A fan bowl stands on the moulded floor of a window cleaning robot, and the joint between them must not let housing air leak into the suction side at 3 kPa. The bowl's foot is a ring of 76.5 mm outside and 73 mm inside diameter; four screws hold it so that a gap of 1 mm stays above the flat floor. Screw posts on the floor leave a circle of 80 mm free, and the air inlet inside needs 65 mm. The seal is fitted by hand before the bowl, sees damp air, and is needed 50,000 times a year.

The gap is fixed at 1 mm by the screws, so the seal has to fill it with little force and forgive a floor that isn't quite flat. Soft closed-cell foam does this and doesn't soak up damp. At 1.5 mm free thickness it is squeezed by a third.

The ring is 78 mm outside and 70 mm inside. It reaches 0.75 mm beyond the bowl's foot on the outside and 1.5 mm on the inside, so a ring laid slightly off centre still seals. It stays clear of both the posts and the inlet.

A flat ring is die cut from sheet and needs no mould. Adhesive holds it to the floor until the bowl goes on.

CAD program (OpenSCAD, mm):

```openscad
// Fan gasket.

$fn = 180;

GASKET_T = 1.5;
FAN_R = 38.5;

eps = 0.01;

difference() {
    cylinder(h = GASKET_T, d = 2 * FAN_R + 1);
    translate([0, 0, -eps])
        cylinder(h = GASKET_T + 2 * eps, d = 2 * FAN_R - 7);
}
```
